Wafers of 100 mm slide into a cassette until their rear edges meet a pair of upright strips, one in each side wall, which centre them at least 1.57 mm behind the front face and must let them slide out by their own weight when the cassette is turned over. Each strip sits in a channel 5.4 mm wide with 120.6 mm of straight length; the channel floors face each other 105.4 mm apart, centred 74.5 mm behind the front, and M3 screws come 4.5 mm through each floor at its middle and 45 mm above and below. The 25 wafers, 2.4 N in all, can lie anywhere from 57.5 mm below that middle to 58.8 mm above it, a robot needs the central 87.2 mm between the strips free, and at 20 to 200 °C, with regular washing, 600 strips a year are wanted.

Depth and release both follow from how far the strip stands out of its channel. At 7.6 mm the two noses are 90.2 mm apart, clear of the robot's space, and a wafer comes to rest 2.0 mm behind the front. It touches 25 degrees round from its widest point, so it slides free while friction stays below tan 25° = 0.47, or about 0.29 with its flat against a strip. Hard anodising sealed with PTFE should stay well under that, which a test must confirm.

The strip is milled from 6061-T6 flat bar. Both nose edges are rounded to 2 mm, so the wafer never meets a sharp corner. A length of 120 mm covers every wafer with about 1 mm to spare at the top.

The threads enter from the back, and their drillings stop 1.1 mm short of the nose, drill points aside. The 5 mm width leaves 1 mm of metal on either side of each thread and 0.2 mm beside the strip for the coats. Being symmetrical, one shape serves both walls.

The model, in CadQuery:

```python
"""Wafer stop. Origin: the middle of its back; the rounded nose points to -x."""

import cadquery as cq

STOP_W = 5
STOP_L = 120
STOP_R = 2
STOP_H = 7.6
STOP_SCREWS = [-45, 0, 45]
SCREW_D = 3
SCREW_PITCH = 0.5
CORE_D = SCREW_D - SCREW_PITCH  # drill points and the chamfers of the tapped holes are not drawn
STOP_THREAD = 5.75
STOP_DRILL = 6.5

screw_points = [(0, z) for z in STOP_SCREWS]

stop = (
    cq.Workplane("XY")
    .box(STOP_H, STOP_W, STOP_L)
    .translate((-STOP_H / 2, 0, 0))
    .edges("|Z and <X")
    .fillet(STOP_R)
)
stop = (
    stop.copyWorkplane(cq.Workplane("YZ"))
    .pushPoints(screw_points)
    .hole(CORE_D, STOP_DRILL)
    .pushPoints(screw_points)
    .hole(SCREW_D, STOP_THREAD)
)

result = stop
```
